Four of the eight contacts in an RJ45 socket follow this pattern, so 8,000,000 are needed a year. Each links a plug blade to a 0.8 mm hole in a 1.6 mm board. Take the hole's axis and the board's front face as datums. The blade presses at 7.0 to 7.25 mm from the axis, about 7 mm in front of the board, on a line 1.02 mm to the side of the hole. At rest the contact leans on a 20° stop that lies 6.3 mm from the axis at 6.2 mm in front of the board. Its tip enters a 0.64 mm slot 10.7 mm in front. A holder grips its root in a 0.45 × 1.02 mm slot, and a neighbouring contact crosses 3.2 mm in front of the board. It must press with 1 N or more, carry 1.5 A and last 750 matings.

Force, conductivity and a long spring life together point to phosphor bronze in spring temper, stamped from 0.4 mm strip, formed, and plated with nickel and a gold stripe. The contact is a cantilever from the board, which keeps the signal's way short.

The arm is 0.48 mm wide to run free in its slot. The foot steps 1.02 mm aside and widens to 0.8 mm at the knee and 1.1 mm at the root, to even out the stress. An estimated 2.2 N on the highest blade gives 2.2 × 4.4 ÷ (0.6 × 0.4² / 6) = 605 MPa in the bend between arm and foot, where the strip is about 0.6 mm wide, against a yield of 700. The foot stays 0.6 mm clear of the crossing neighbour.

The program draws the contact free, with its arm at 15.5°, and the stop presses it back to 20°. A contact formed to 20° would have no preload. The 4.5° between them add 4.4 × tan 4.5° = 0.35 mm to the 0.66 mm that the highest blade moves the arm, so the spring gives about 2.2 N per mm. The lowest blade moves it only 0.41 mm: without the preload that would give 0.9 N, 0.1 N too little, and with it 1.7 N. The free tip stands 0.2 mm further forward than at rest, because it draws back as the arm is pressed.

Inner bends of 1.2 mm are three thicknesses. Shoulders at the root bear on the board, and a pointed tip finds the slot.

The part in CadQuery (millimetres):

```python
"""Short contact, drawn free, as it is formed; its stop presses the arm back from 15.5° to 20°.

The hole's axis is at x = 4.1, y = 1.02. The board's front face is at z = 16 and looks toward -z.
"""

from math import cos, radians, sin, tan
import cadquery as cq

PLAY = 0.1
NOSE_X = 8
SEAM = 16
ROOM_Z = 11.2
PORT_DEPTH = 9.8
PITCH = 1.02
BOARD_T = 1.6
TAIL_OUT = 0.4
SPRING_T, SPRING_W, KNEE_W, ROOT_W, SPRING_R, SPRING_SLOPE = 0.4, 0.48, 0.8, 1.1, 1.2, 15.5
FREE_X, TIP_Z, TIP_W, TIP_L = -1.92, 4.7, 0.3, 0.4  # on its stop the arm's face is at x = -2.2, and its tip at z = 4.9
SHORT = (4.1, 13.6, PITCH)


def along(points, length, x=0):
    """An outline in y and z, extruded to a length about x."""
    return cq.Workplane("YZ", origin=(x, 0, 0)).polyline(points).close().extrude(length / 2, both=True)


def rect(u0, u1, z0, z1):
    return [(u0, z0), (u1, z0), (u1, z1), (u0, z1)]


def spring_face(z):
    """x of the face of a spring's arm that the plug's blade wipes."""
    return FREE_X + (z - PORT_DEPTH) * tan(radians(SPRING_SLOPE))


def spring_path(tail_x, foot_z):
    """Corners of a spring's middle line: its tail, the root and the knee of its foot, and the tip of its arm."""
    arm = [(spring_face(z) - SPRING_T / 2 / cos(radians(SPRING_SLOPE)), z) for z in (foot_z, TIP_Z)]
    return [(tail_x, SEAM + BOARD_T + TAIL_OUT), (tail_x, foot_z), *arm]


def spring_strip(tail_x, foot_z):
    """The bent strip, still of one width."""
    path, h, slope = spring_path(tail_x, foot_z), SPRING_T / 2, radians(SPRING_SLOPE)
    top, (tip_x, tip_z) = path[0][1], path[-1]
    # Corners on the inside and the outside of the bends, at the root and at the knee
    root_in, root_out = (tail_x - h, foot_z + h), (tail_x + h, foot_z - h)
    knee_in = (spring_face(foot_z - h), foot_z - h)
    knee_out = (spring_face(foot_z + h) - SPRING_T / cos(slope), foot_z + h)
    outline = [
        (tail_x + h, top),
        root_out,
        knee_in,
        (tip_x + h * cos(slope), tip_z - h * sin(slope)),
        (tip_x - h * cos(slope), tip_z + h * sin(slope)),
        knee_out,
        root_in,
        (tail_x - h, top),
    ]
    strip = cq.Workplane("XZ").polyline(outline).close().extrude(2 * PITCH, both=True)
    for (x, z), r in (
        (root_in, SPRING_R),
        (knee_in, SPRING_R),
        (root_out, SPRING_R + SPRING_T),
        (knee_out, SPRING_R + SPRING_T),
    ):
        strip = strip.edges(cq.selectors.NearestToPointSelector((x, 0, z))).fillet(r)
    return strip


def spring(tail_x, foot_z, step):
    """A cantilever from the board, so that the signal's way is short. Its foot steps aside, and widens toward the root for an even stress."""
    path, r = spring_path(tail_x, foot_z), SPRING_R + SPRING_T / 2
    knee = path[2][0] + r * tan(radians(90 - SPRING_SLOPE) / 2)
    plan = [(-NOSE_X, 0, SPRING_W), (spring_face(ROOM_Z), 0, SPRING_W), (knee, 0, KNEE_W), (tail_x - r, step, ROOT_W), (NOSE_X, step, ROOT_W)]
    sides = [(x, y - w / 2) for x, y, w in plan] + [(x, y + w / 2) for x, y, w in plan[::-1]]
    contact = spring_strip(tail_x, foot_z).intersect(
        cq.Workplane("XY").polyline(sides).close().extrude(2 * SEAM)
    )
    # Shoulders that bear on the board, and a pointed tip
    for s in (1, -1):
        contact = contact.cut(along(rect(step + s * SPRING_W / 2, step + s * ROOT_W, SEAM, 2 * SEAM), 2 * SPRING_T, tail_x))
        contact = contact.cut(along([(s * TIP_W / 2, TIP_Z - PLAY), (s * SPRING_W / 2, TIP_Z + TIP_L), (s * SPRING_W / 2, TIP_Z - PLAY)], 2 * NOSE_X))
    return contact


result = spring(*SHORT)
```
